The shoulder pad of a toy robot is a blue hood, in two halves, that turns with the arm on the chest. This is the front half; 200,000 a year.

Datum: the shoulder's axis; y outward from the hood's inner face, x up across it, z forward of the seam (mm).

- Chest wall: y -2.4 to -0.6, with a 10.2 hole; it must hold the arm in. A second bearing, 5.8 wide, lies at y -9.8 to -8.7.
- Click wheel: y -7.9 to -4.1, on a square of 4.28 half diagonal; it slips at about 100 mN m.
- Upper arm: turns about z at (0, 12.5), from 8° inward to 95° outward. Its eye is 7.1 wide and its faces lie at z ±6.35. This half rubs directly on the arm.
- Rear half: one 2.2 x 6.5 tapping screw from behind, on the arm's pivot; socket 4.56 wide, 1 deep.

The hood must enclose the arm's pivot and still go together round it, so the seam runs through the shoulder's axis and each half carries half of the root. Blue ABS, injection moulded with a 1.6 mm wall, keeps its colour when it is scratched.

From the hood inward, the root has a 10 mm journal for the chest wall, a 12.6 mm collar that cannot pass the 10.2 mm hole, half a square for the click wheel, and a 5.6 mm tip for the inner bearing. The seam follows the square's diagonal, so its flanks stand at 45 degrees and leave the mould freely.

A 6.9 mm tube with the screw's pilot hole forms half of the arm's pivot, and its end, stepped down to 4.4 mm, enters the rear half by 1 mm. A 9.6 mm ring round it rubs on the arm. The slot for the arm is 6.65 mm deep from the seam, and its edges lean 3 degrees.

CAD program (CadQuery, mm):

```python
"""Right pad front."""

import math
import cadquery as cq

WALL = 1.6
DRAFT = 1.0  # degrees, walls
PIN_DRAFT = 0.6  # degrees, bosses and ribs
SHUT_OFF = 3.0  # degrees, edges of notches on which cavity and core shut
FAR = 40  # beyond every shell, along its pull
SPIGOT = 1.0  # a boss stands so far into the opposite sleeve
SMALL_SCREW = dict(pilot=1.75, boss=4.4, sleeve=6.9)
OUTER = 1
SPREAD = (0, 12.5)  # along the shoulder's axis
PAD = [(0, -12.4, 12.4, 13, 13, (4, 2.3)), (1.6, -13.3, 13.5, 14, 14, (4, 2.3)), (6, -13.4, 13.4, 14.6, 14.6, (4, 2.3)),
       (13, -13.1, 14.1, 15.2, 15.2, (3.6, 2.4)), (18, -11.7, 13.8, 15, 15, (3.4, 2.5)),
       (22.4, -8.8, 13.3, 14.2, 14.2, (3.2, 2.6)), (25.4, -4.6, 10, 12.4, 12.4, (3, 2.8)), (26.8, -0.5, 5.5, 9.6, 9.6, 3)]
ROOT_D = 10
ROOT_SQUARE = 4.2  # half diagonal
DETENT_S = (-7.9, -4.1)
ROOT_TIP = (5.6, -10.4)  # an inner journal: diameter and end
PAD_SLOT = 6.6
PAD_PILLOW = (-5.4, 10.5, 8.4, 23.4, 5)  # the raised panel on its front and rear
SPREAD_W = 6.35  # half width over the upper arm's rubbing faces
RUB_D = 9.6


def slope(degrees):
    return math.tan(math.radians(degrees))


def bisect(values, limit):
    """How many of the rising values do not exceed the limit."""
    return sum(v <= limit for v in values)


def running(lengths):
    """The running total of lengths, from 0."""
    run = [0]
    for length in lengths:
        run.append(run[-1] + length)
    return run


def turned(profile, at=(0, 0)):
    """A profile of (radius, z) revolved about an upright axis."""
    plane = cq.Plane(origin=(*at, 0), xDir=(0.8, 0.6, 0), normal=(0.6, -0.8, 0))
    return cq.Workplane(plane).polyline(profile).close().revolve(360, (0, 0), (0, 1))


def journal(profile):
    """The half above the seam of a profile of (radius, y) revolved about the y axis."""
    return cq.Workplane("XY").polyline([(-r, y) for r, y in profile]).close().revolve(180, (0, 0), (0, 1))


def spigot(at, screw=SMALL_SCREW):
    """The end of a boss that enters the opposite sleeve, with a lead-in on both edges."""
    r, hole = screw["boss"] / 2, screw["pilot"] / 2
    return turned([(hole, 0), (r, 0), (r, 0.3 - SPIGOT), (r - 0.3, -SPIGOT), (hole + 0.2, -SPIGOT), (hole, 0.2 - SPIGOT)], at)


def fastening(at, screw=SMALL_SCREW, deep=13):
    """A sleeve with the hole of a tapping screw, and round it the ring that rubs on the upper arm."""
    hole, r, rub, lean = screw["pilot"] / 2, screw["sleeve"] / 2, RUB_D / 2, slope(PIN_DRAFT)
    return turned([(0, deep), (hole - deep * lean, deep), (hole, 0), (hole, -SPIGOT),
                   (r, -SPIGOT), (r + (SPREAD_W + SPIGOT) * lean, SPREAD_W),
                   (rub, SPREAD_W), (rub + (FAR - SPREAD_W) * lean, FAR), (0, FAR)], at)


def blend(rows):
    """Rows at fine steps, on curves that pass through the given ones and never overshoot them."""
    steps = [math.hypot(b[0] - a[0], max(abs(v - u) for u, v in zip(a[1:5], b[1:5]))) for a, b in zip(rows, rows[1:])]
    rates = [[(v - u) / h for u, v in zip(a, b)] for a, b, h in zip(rows, rows[1:], steps)]
    slopes = [rates[0], *([2 * p * q / (p + q) if p * q > 0 else 0 for p, q in zip(a, b)] for a, b in zip(rates, rates[1:])), rates[-1]]
    fine = []
    for k, h in enumerate(steps):
        for t in (i / math.ceil(h * 8) for i in range(math.ceil(h * 8))):
            fine.append([(1 + 2 * t) * (1 - t) ** 2 * a + t * (1 - t) ** 2 * h * p + t * t * (3 - 2 * t) * b + t * t * (t - 1) * h * q
                         for a, b, p, q in zip(rows[k], rows[k + 1], slopes[k], slopes[k + 1])])
    return [*fine, list(rows[-1])]


def sunk(fine, inset):
    """The rows of a surface that lies so far under the given one (or over it, if negative)."""
    if not inset:
        return fine
    heights, way, out = [r[0] for r in fine], math.copysign(1, inset), []
    low, high = heights[0] + max(inset, 0), heights[-1] - max(inset, 0)
    for y in [low + (high - low) * (h - heights[0]) / (heights[-1] - heights[0]) for h in heights]:
        near = [(r, math.sqrt(max(inset**2 - (r[0] - y) ** 2, 0)))
                for r in fine[max(bisect(heights, y - abs(inset)) - 1, 0):bisect(heights, y + abs(inset)) + 1]]
        sizes = [s * way * min(s * way * r[i] - reach for r, reach in near) for i, s in ((1, -1), (2, 1), (3, 1), (4, 1))]
        out.append([y, *sizes, *fine[bisect(heights, y) - 1][5:]])
    return out


def section(row, half, tilt):
    """The arch of one half at a row. Its feet lie just past the seam, and its sides lean in for draft."""
    y, x0, x1 = row[:3]
    deep = max(row[3 + half], 0.6) + 1
    middle, wide, lean = (x0 + x1) / 2, (x1 - x0) / 2, slope(1.5 * DRAFT) * deep
    fine = []
    for k in range(401):
        t = k * math.pi / 400
        n = row[5] + (row[6] - row[5]) * (1 + math.cos(t)) / 2
        rise = math.sin(t) ** (2 / n) if 0 < k < 400 else 0
        fine.append(cq.Vector(middle + (wide - lean * (rise - 1 / deep)) * math.copysign(abs(math.cos(t)) ** (2 / n), math.cos(t)),
                              y + tilt * (deep * rise - 1), deep * rise - 1))
    run = running((b - a).Length for a, b in zip(fine, fine[1:]))
    points = [fine[0]]
    for k in range(1, 14):
        s = run[-1] * k / 14
        i = bisect(run, s) - 1
        points.append(fine[i] + (fine[i + 1] - fine[i]) * ((s - run[i]) / (run[i + 1] - run[i])))
    points.append(fine[-1])
    ways = [cq.Vector(-lean, way * tilt * deep, way * deep).normalized() * (run[-1] / 14) for way in (1, -1)]
    arch = cq.Edge.makeSpline(points, tangents=ways, parameters=list(range(15)), scale=False)
    return cq.Wire.assembleEdges([arch, cq.Edge.makeLine(points[-1], points[0])])


def skin(rows, half, inset=0.0):
    """One half of a smooth body through rows, with draft on both its ends; with inset, the same under a wall that thick."""
    fine = sunk(blend([(*r[:5], *(r[5] if isinstance(r[5], tuple) else (r[5], r[5]))) for r in rows]), inset)
    run = running(math.hypot(b[0] - a[0], 1.5 * max(abs(v - u) for u, v in zip(a[1:5], b[1:5]))) for a, b in zip(fine, fine[1:]))
    count, arches = min(3 * len(rows), 30), []
    for k in range(count + 1):
        i = min(bisect(run, run[-1] * k / count), len(run) - 1) - 1
        t = (run[-1] * k / count - run[i]) / (run[i + 1] - run[i])
        row = [a + (b - a) * t for a, b in zip(fine[i], fine[i + 1])]
        arches.append(section(row, half, slope(DRAFT) * (1 - 2 * (row[0] - fine[0][0]) / (fine[-1][0] - fine[0][0]))))
    above_seam = cq.Workplane("XY").box(600, 600, 100, centered=(True, True, False))
    return cq.Workplane(obj=cq.Solid.makeLoft(arches)).intersect(above_seam)


def pad_body(inset=0.0):
    r = ROOT_D / 2
    root = [(0, 3), (r, 3), (r, -2.7), (r + 1.3, -2.8), (r + 1.3, DETENT_S[1] + 0.2), (0, DETENT_S[1] + 0.05)]
    if inset:
        root = [(0, 3), (r - inset, 3), (r - inset, -2.2), (0, -2.4)]
    return skin(PAD, OUTER, inset).union(journal(root))


def pad_pillow():
    x0, x1, y0, y1, r = PAD_PILLOW
    grow = 1.2
    panel = (
        cq.Workplane("XY", origin=((x0 + x1) / 2, (y0 + y1) / 2, 9))
        .sketch()
        .rect(x1 - x0 + 2 * grow, y1 - y0 + 2 * grow)
        .vertices()
        .fillet(r + grow)
        .finalize()
        .extrude(8, taper=12)
    )
    return skin(PAD, OUTER, -0.9).intersect(panel)


def pad_notches():
    """The slot that the upper arm swings in, round at its top."""
    x0, x1, y0, y1 = -20, 2.7, 2.95, 36
    deep = PAD_SLOT + 0.05
    wider = 2 * (deep + 1) * slope(SHUT_OFF)
    slot = (
        cq.Workplane("XY", origin=((x0 + x1) / 2, (y0 + y1) / 2, deep))
        .rect(x1 - x0, y1 - y0)
        .workplane(offset=-deep - 1)
        .rect(x1 - x0 + wider, y1 - y0 + wider)
        .loft(ruled=True)
    )
    top = cq.Workplane("XZ", origin=(2.8, 14, 0)).circle(PAD_SLOT).extrude(-21)
    return slot, top


def make_right_pad_front():
    tip, end = ROOT_TIP
    # half of the square that keys the detent wheel
    key = (
        cq.Workplane("XZ", origin=(0, DETENT_S[1] + 0.5, 0))
        .polyline([(-ROOT_SQUARE, 0), (ROOT_SQUARE, 0), (0, ROOT_SQUARE)])
        .close()
        .extrude(DETENT_S[1] + 0.5 - DETENT_S[0])
    )
    root_tip = journal([(0, DETENT_S[0]), (tip / 2, DETENT_S[0]), (tip / 2, end + 0.4), (tip / 2 - 0.3, end + 0.05), (0, end)])
    slot, top = pad_notches()
    return (
        pad_body()
        .union(pad_pillow())
        .union(key)
        .union(root_tip)
        .cut(pad_body(WALL))
        .cut(slot)
        .cut(top)
        .union(pad_body(WALL / 2).intersect(fastening(SPREAD)))
        .union(spigot(SPREAD))
    )


result = make_right_pad_front()
```
